- Draws a robot's neck sleeve down into its two bearings, and carries the magnet by which a sensor reads the neck's angle.
- Datum: lower face of the lower bearing, on the neck axis; depths run downward, in mm.
- Sleeve: M24 × 1.5 male thread from 3 to 13.5 deep, 18 bore with cables through it.
- Bearing: 25 bore, inner ring 28.8 outside. Only that ring may be touched.
- Fixed housing round the bearing: 34 bore, ending 3 deep.
- Ring magnet: 20 × 40 × 6, magnetised across, to sit centred below the part with its upper face 14 deep. The sensor stands 2 outside its rim and 2.5 below its lower face.
- Turns ±120° with the neck and must not work loose as it reverses.
- Needed: 3,000 a year.

A threaded ring with a concentric magnet seat is a turned part. Aluminium 6061 is chosen because steel next to the magnet would draw off the field that the sensor reads.

The upper end is a nose of 28.5 mm diameter. It presses only on the bearing's inner ring and passes inside the housing. The nose is 4 mm long, so the wider body starts 1 mm below the housing and runs free.

The body is 44 mm across. A lip 1.5 mm deep at its lower end centres the 40 mm magnet with 0.05 mm of room at the radius, for gluing. Being shallow, it leaves most of the magnet's rim bare toward the sensor.

Two 4 mm holes in the side take a pin spanner. An M4 set screw, at 45° to them, locks the thread against reversing.

The part in CadQuery (millimetres):

```python
"""Retainer."""

from math import radians, tan
import cadquery as cq

RETAINER_L = 14
RETAINER_THREAD = 24
RETAINER_R, RETAINER_LIP = 22, 1.5
PAN_MAGNET = (20, 40, 6)


def slope(angle):
    return tan(radians(angle))


RETAINER_END, MAGNET_SEAT_R = -RETAINER_L - RETAINER_LIP, PAN_MAGNET[1] / 2 + 0.05
RETAINER_OUTSIDE = [(14.25, 0), (14.25, -4), (RETAINER_R, -4), (RETAINER_R, RETAINER_END)]
MAGNET_SEAT = [(MAGNET_SEAT_R + 0.4, RETAINER_END), (MAGNET_SEAT_R, RETAINER_END + 0.4), (MAGNET_SEAT_R, -RETAINER_L)]
RETAINER_KEY_D, RETAINER_KEY_Z, RETAINER_KEY_DEPTH = 4, -8, 3

radius = RETAINER_KEY_D / 2
key_hole = (  # for a pin spanner
    cq.Workplane("XY", origin=(RETAINER_R, 0, RETAINER_KEY_Z))
    .polyline([(0, 0), (0, radius), (-RETAINER_KEY_DEPTH, radius), (-RETAINER_KEY_DEPTH - radius * slope(31), 0)])
    .close()
    .revolve(360, (0, 0), (1, 0))
)
retainer_lock = (
    cq.Workplane("YZ", origin=(RETAINER_THREAD / 2 - 1, 0, RETAINER_KEY_Z))
    .circle(4 / 2)
    .extrude(RETAINER_R)
    .rotate((0, 0, 0), (0, 0, 1), 45)
)
nut = (
    cq.Workplane("YZ")
    .polyline([(RETAINER_THREAD / 2, 0), *RETAINER_OUTSIDE, *MAGNET_SEAT, (RETAINER_THREAD / 2, -RETAINER_L)])
    .close()
    .revolve(360, (0, 0), (0, 1))
    .cut(key_hole)
    .cut(key_hole.rotate((0, 0, 0), (0, 0, 1), 180))
    .cut(retainer_lock)
)

result = nut
```
